- Upright beside the spine of a powered back-support suit; ties the left frame tube to the parts that rest on the back. 150 a year.
- Datum: x outward from the spine, y up from the hip axis, z rearward from the rail's front face.
- Frame tube, 19 mm, its axis at z 11.5; M5 bolts cross it at (40, 441) and (39, 70).
- Flexible bridges in front: M4 at x 50, y 89, 105, 318, 368. Waist belt: M4 at (50, 159). These are screwed from the front only.
- Strap anchor behind: M4 at (37.5, 343), and the upper tube bolt.
- Housing: M4 at (56, 266); its top wall, y 274 to 276, lets the rail's rear pass from x 24.8 out to x 44.8. Its side wall, x 21 to 24, runs beside the rail, with a foam seal between. A sealing plug inside takes a 2.9 mm screw at (38, 268).
- Back plate, flush in front, starts at x 67.5.
- A battery reaches in to x 39.5, y 97 to 231, z 6 to 29.
- Keep x below 20 free.
- Load: 81 N fore and aft at each tube bolt, in opposite senses. Sweat.

The tube ends need holding from both sides, so the rail is a channel open outward: 2 mm 5052-H32 sheet, laser cut and bent, with 19.3 mm between the flanges for the 19 mm tube. Each bolt then bears in two flanges.

- **Front flange:** it runs out to x 67 and takes all the bridge and belt screws. Their 5.4 mm holes are for pressed-in nuts, since they are screwed from the front only.
- **Rear flange:** out to x 46 at its ends, cut back to x 38 where the battery comes in and to x 43 where the housing's wall passes.
- **Strength:** 81 N acting 123 mm above the bridge screw at y 318 gives at most 10 N·m. Over 21.3 mm between the flanges that is 470 N, which would be 18 MPa even in the narrowest rear flange, 13 × 2 mm.
- **Holes:** six at 50 mm pitch take about 10 g off the front flange. Five are 20 mm. The one at y 143 is 18 mm, because of the belt's nut at y 159: a pressed-in M4 nut needs about 7 mm from its centre to the hole's edge, or the edge bulges and the nut holds less. A 20 mm hole would leave 6 mm; 18 mm leaves 7.

Anodising keeps sweat off the metal.

The part in CadQuery (millimetres):

```python
"""Left rail. Drawn with x outward, then mirrored: in the finished solid outward is -x."""

import cadquery as cq

SHEET_T = 2
TOP_BOLT = (40, 441)
FOOT_BOLT = (39, 70)
RAIL_X, RAIL_EDGE, RAIL_BEND_R, RAIL_GAP = 25, 67, 2, 19.3
RAIL_BOTTOM, RAIL_TOP, RAIL_LIP = 56, 450, 46
RAIL_FLAT = RAIL_X + SHEET_T + RAIL_BEND_R  # where the flanges leave the bends
RAIL_REAR = SHEET_T + RAIL_GAP
RAIL_FRONT_EDGE = [(RAIL_EDGE, RAIL_BOTTOM), (RAIL_EDGE, 424), (48, RAIL_TOP)]
ANCHOR_FOOT = 330
ANCHOR_SCREW = (37.5, 343)
RAIL_REAR_EDGE = [(RAIL_LIP, RAIL_BOTTOM), (RAIL_LIP, 80), (38, 90), (38, 232), (43, 240), (43, 290), (RAIL_LIP, ANCHOR_FOOT), (RAIL_LIP, RAIL_TOP)]
RAIL_HOLE_D, RAIL_HOLE_X, RAIL_HOLE_YS = 20, 50, range(193, 394, 50)
LOW_HOLE_D, LOW_HOLE_Y = 18, 143  # the lowest is smaller, so that its edge stays 7 mm from the centre of the belt's nut
UPPER_SCREW_YS, LOWER_SCREW_YS, BELT_SCREW_Y = (318, 368), (89, 105), 159
CLINCH_HOLE = 5.4
RAIL_PLUG_SCREW = (38, 268)
RAIL_SCREW = (56, 266)
TAPPING_CLEAR = 3.2
CLEAR = {3: 3.4, 4: 4.5, 5: 5.5}

BRIDGE_SCREWS, BELT_SCREWS = [(RAIL_HOLE_X, y) for y in (*UPPER_SCREW_YS, *LOWER_SCREW_YS)], [(RAIL_HOLE_X, BELT_SCREW_Y)]
RAIL_NUTS = BRIDGE_SCREWS + BELT_SCREWS


def flange(edge, holes, z):
    """A flat flange with rounded outer corners and its holes, standing on height z."""
    body = (
        cq.Workplane("XY", origin=(0, 0, z))
        .polyline([(RAIL_FLAT, RAIL_BOTTOM), *edge, (RAIL_FLAT, RAIL_TOP)])
        .close()
        .extrude(SHEET_T)
        .edges("|Z and (not <X)")
        .fillet(4)
    )
    for d, places in holes:
        body = body.pushPoints(places).circle(d / 2).cutBlind(SHEET_T)
    return body


def rail_front():
    """The front flange, with its holes."""
    holes = [
        (RAIL_HOLE_D, [(RAIL_HOLE_X, y) for y in RAIL_HOLE_YS]),
        (LOW_HOLE_D, [(RAIL_HOLE_X, LOW_HOLE_Y)]),
        (CLINCH_HOLE, RAIL_NUTS),
        (CLEAR[5], [TOP_BOLT, FOOT_BOLT]),
        (CLEAR[4], [RAIL_SCREW]),
        (TAPPING_CLEAR, [RAIL_PLUG_SCREW]),
    ]
    return flange(RAIL_FRONT_EDGE, holes, 0)


def rail_rear():
    """The rear flange, cut back where the battery passes."""
    holes = [(CLEAR[5], [TOP_BOLT, FOOT_BOLT]), (CLINCH_HOLE, [ANCHOR_SCREW])]
    return flange(RAIL_REAR_EDGE, holes, RAIL_REAR)


def make_right_rail():
    inner = RAIL_X + SHEET_T
    base = cq.Workplane("XZ", origin=(0, RAIL_TOP, 0))
    web = (
        base.moveTo(RAIL_X, 0)
        .rect(RAIL_FLAT + 1 - RAIL_X, RAIL_REAR + SHEET_T, centered=False)
        .extrude(RAIL_TOP - RAIL_BOTTOM)
        .edges("|Y and <X")
        .fillet(RAIL_BEND_R + SHEET_T)
    )
    hollow = (
        cq.Workplane("XZ", origin=(0, RAIL_TOP, 0))
        .moveTo(inner, SHEET_T)
        .rect(RAIL_FLAT + 1 - inner, RAIL_GAP, centered=False)
        .extrude(RAIL_TOP - RAIL_BOTTOM)
        .edges("|Y and <X")
        .fillet(RAIL_BEND_R)
    )
    return web.cut(hollow).union(rail_front()).union(rail_rear())


result = make_right_rail().mirror("YZ")
```
